Design the horizontal plate that closes the nose of a stacker's welded chassis. Datum: centre line, abreast of the steering axis, y to the rear.

An upright band carries its edge: sides at x ±400, front at y -265, corner radius 140. From y 30 to a bulkhead at y 170, side plates stand at x ±390.

The drive is lowered through it. The gearbox swings at radius 166 about (140, 0), and an oil tank reaches x -307. Bearers stand on it at x ±318 to ±343, y -85 to 170, and one pulls up with 5 kN.

The tiller's housing, 58 across, hangs at (0, -225) on four M6 screws at ±34, ±20 from there. A driver can load it with 260 N m. The hood's recess, radius 113 about (0, -243), must be closed below against fingers. The skirt's M8 screws come at (±150, -232) and (±305, -208).

200 a year.

One laser-cut plate of 10 mm S355 does all of this as a horseshoe, open to the bulkhead.

The opening is ±312 wide and starts at y -172. The gearbox then clears it by 6 mm at the side and front, and the tank by 5. Beside the opening each arm is 78 wide behind y 30, which gives the bearers a seat with room for welds on both sides.

In the middle of the front edge a round tongue of radius 113 reaches back to y -130, which keeps it 1 mm outside the gearbox's full circle. It floors the hood's recess, and it also gives the tiller's housing metal behind its 58.5 hole. A sideways pull puts about 130 N m into each side of the hole. Across the 76 mm of plate left there, that is about 100 MPa, which S355 takes.

The housing's screws pass through 6.6 holes from below. The skirt's four M8 holes are tapped in the plate, so no nuts are needed inside the nose.

The part in CadQuery (millimetres):

```python
"""Deck."""

import cadquery as cq

HALF = 400
WALL = 10
INSIDE = HALF - WALL
NOSE_Y = -265
NOSE_R = 140
POST_Y = (-20, 30)
BULK_Y = 170
BAY_HALF, BAY_FRONT = 312, -172  # the deck's opening for the drive
BAY_R = 60
SKIRT_TOP_SCREWS = ((150, -232), (305, -208))
HOOD_T = 3
GROOVE_Y, GROOVE_R = -133, 110  # room for the tiller to swivel
TILLER_Y = -225
HOUSING_D = 58
HOUSING_SCREWS = [(s * 34, t * 20) for s in (-1, 1) for t in (-1, 1)]
CLEAR = {3: 3.4, 4: 4.5, 5: 5.5, 6: 6.6, 8: 9, 10: 11, 12: 13.5, 16: 17.5}
SIDES = (-1, 1)

SKIRT_HOLES = [(s * x, y) for x, y in SKIRT_TOP_SCREWS for s in SIDES]

deck = (
    cq.Workplane("XY")
    .moveTo(0, NOSE_Y)
    .lineTo(HALF - NOSE_R, NOSE_Y)
    .tangentArcPoint((HALF, NOSE_Y + NOSE_R), relative=False)
    .lineTo(HALF, POST_Y[1])
    .lineTo(INSIDE, POST_Y[1])
    .lineTo(INSIDE, BULK_Y)
    .lineTo(BAY_HALF, BULK_Y)
    .lineTo(BAY_HALF, BAY_FRONT + BAY_R)
    .tangentArcPoint((BAY_HALF - BAY_R, BAY_FRONT), relative=False)
    .lineTo(0, BAY_FRONT)
    .close()
    .extrude(WALL)
    .mirror("YZ", union=True)
)

# floors the hood's groove, and keeps fingers from the steering gears
floor = cq.Workplane("XY").center(0, GROOVE_Y - GROOVE_R).circle(GROOVE_R + HOOD_T).extrude(WALL)
front = (
    cq.Workplane("XY")
    .box(2 * HALF, -NOSE_Y, WALL, centered=(True, False, False))
    .translate((0, 2 * NOSE_Y, 0))
)
deck = deck.union(floor).cut(front)

holes = (
    cq.Workplane("XY")
    .pushPoints([(0, TILLER_Y)])
    .circle((HOUSING_D + 0.5) / 2)
    .pushPoints([(x, TILLER_Y + y) for x, y in HOUSING_SCREWS])
    .circle(CLEAR[6] / 2)
    .pushPoints(SKIRT_HOLES)
    .circle(8 / 2)
    .extrude(WALL)
)
deck = deck.cut(holes)

result = deck
```
